- Purpose: lead a 49 mm bundle of cables up through a robot's hollow first-axis reducer, and keep the gears' grease away from it.
- All heights are from the robot's foot, on the vertical axis.
- It turns with the reducer's output, which offers a bore of 67 from z = 328 to 349, and above it a recess of 80.2 up to z = 353. The turntable's spigot closes that recess at z = 353.
- The reducer's centre gear spins round it at up to 920 rpm, with a bore of 68 from z = 238 to 328.
- A lip seal for a 65 mm shaft runs on it at z = 228 to 236.
- Its lower end takes a plastic bush that guards the cables: a shank of 57.1, 21 long, then a barb of 58 that has to spring out behind an edge.
- Swing ±165°, at up to 150°/s.
- 100 a year.

Cables inside and a spinning gear outside leave room for only a thin wall. The tube is 65 mm outside, which suits the seal and clears the gear's bore by 1.5 mm all round. The bore is 58 mm, so the wall is 3.5 mm. C45 gives the lip a steel track.

At the top, a band of 67.06 mm is pressed into the reducer's 67 mm bore. A collar 80 mm across and 3.8 mm thick sets the depth. The turntable's spigot ends 0.2 mm above the collar, so the tube can't work its way out.

At the bottom, the bore narrows to 57 mm for 21 mm. The bush is pressed in there, and its barb opens behind the step. That holds it even if the plastic shrinks in the cold.

Everything is round on one axis, so the piece is turned from thick tube and blackened. Before the blackening, the seal's track is plunge-ground to h11 and Ra 0.2 to 0.8 µm, because the fine spiral that turning leaves can carry grease past the lip.

The part in CadQuery (millimetres):

```python
"""Cable tube."""

import cadquery as cq

LEAD_IN = 0.5      # chamfer on shaft ends, spigots and seats
PRESS = 0.03       # goes on a pressed seat
CABLE_BORE, CABLE_SEAT_D, CABLE_SEAT_Z = 58, 57, 241

TUBE_R = 65 / 2
PRESSED_R = (67 + 2 * PRESS) / 2
FLANGE_R = 80 / 2
BORE_R = CABLE_BORE / 2
SEAT_R = CABLE_SEAT_D / 2

# The (r, z) outline, up the outside and back down the bore
outline = [
    (SEAT_R + LEAD_IN, 220),
    (TUBE_R - LEAD_IN, 220),
    (TUBE_R, 220 + LEAD_IN),
    (TUBE_R, 328),
    (PRESSED_R, 328),
    (PRESSED_R, 349),
    (FLANGE_R - LEAD_IN, 349),
    (FLANGE_R, 349 + LEAD_IN),
    (FLANGE_R, 352.8 - LEAD_IN),
    (FLANGE_R - LEAD_IN, 352.8),
    (BORE_R + LEAD_IN, 352.8),
    (BORE_R, 352.8 - LEAD_IN),
    (BORE_R, CABLE_SEAT_Z),
    (SEAT_R, CABLE_SEAT_Z),
    (SEAT_R, 220 + LEAD_IN),
]

result = cq.Workplane("XZ").polyline(outline).close().revolve(360, (0, 0), (0, 1))
```
